A pair of load wheels turns on a fixed axle between the two cheeks of a welded fork. The axle goes in from one side; the part wanted receives and holds its far end. Datum: the outer face of the receiving cheek.

- The cheek is 25 mm thick, with a 62 mm bore and four M6 threads on a 76 mm circle.
- The axle is 50 mm in diameter up to 9 mm inside the datum, its last 3 mm tapered. Its M20 thread runs from 5 mm inside to 11 mm outside.
- A spacer of 50.3 x 62 mm ends level with the cheek's inner face. Screwing in the axle clamps the wheel bearings against the part there.
- The pair carries 34 kN, half of it at this cheek.
- The fork swivels, and up to 30 mm outside the datum are free.
- Dry halls, floor dirt. 120 a year.

It has to centre the axle, take its thread and be the anvil for the bearing pack. All three are round and on one axis, so it is turned, as a flanged bush. 42CrMo4 suits the thread, which is tightened against the bearings.

- The body is 61.97 mm in diameter, a close slide in the 62 mm bore. It ends level with the cheek's inner face, where the spacer meets it.
- The axle's seat is 50.05 mm wide and 18 mm deep. The axle bears on 12 mm of it: 17,000 / (50 × 12) = 28 MPa.
- The M20 thread takes the remaining 7 mm and the flange's 12 mm. The axle engages about 15 mm of it.
- The flange is 96 mm across, which leaves 10 mm outside the screw circle. Four countersunk holes keep the heads from standing proud.

The cap stands 12 mm outside the cheek, well within the 30 mm.

CAD program (CadQuery, mm):

```python
"""Axle cap. A flanged bush in the inner cheek, with the axle's seat and thread; z = 0 is the cheek's outer face."""

import cadquery as cq

CLEAR = {3: 3.4, 4: 4.5, 5: 5.5, 6: 6.6, 8: 9, 10: 11, 12: 13.5, 16: 17.5, 20: 22, 24: 26}
SUNK_HEAD = 2.24  # ISO 10642, times the thread
PLATE = 25
WHEEL_BEARING = (50, 110, 44.4)
AXLE_THREAD = 20
AXLE_CAP, CAP_SCREWS, CAP_SEAT = (96, 12), (4, 76), 18
CHEEK_BORE = 62


def section(*corners):
    """Half the section of a round piece, from (diameter, z)."""
    return cq.Workplane("XZ").polyline([(d / 2, z) for d, z in corners]).close()


(flange, t), d, seat = AXLE_CAP, CHEEK_BORE - 0.03, WHEEL_BEARING[0] + 0.05
count, circle = CAP_SCREWS

cap = (
    section((AXLE_THREAD, t), (flange - 2, t), (flange, t - 1), (flange, 0), (d, 0), (d, 1 - PLATE), (d - 2, -PLATE), (seat + 2, -PLATE), (seat, 1 - PLATE),
            (seat, CAP_SEAT - PLATE), (AXLE_THREAD, CAP_SEAT - PLATE))
    .revolve(360, (0, 0, 0), (0, 1, 0))
    .faces(">Z").workplane(origin=(0, 0, t))
    .polarArray(circle / 2, 0, 360, count)
    .cskHole(CLEAR[6], 6 * SUNK_HEAD, 90)
)

result = cap
```
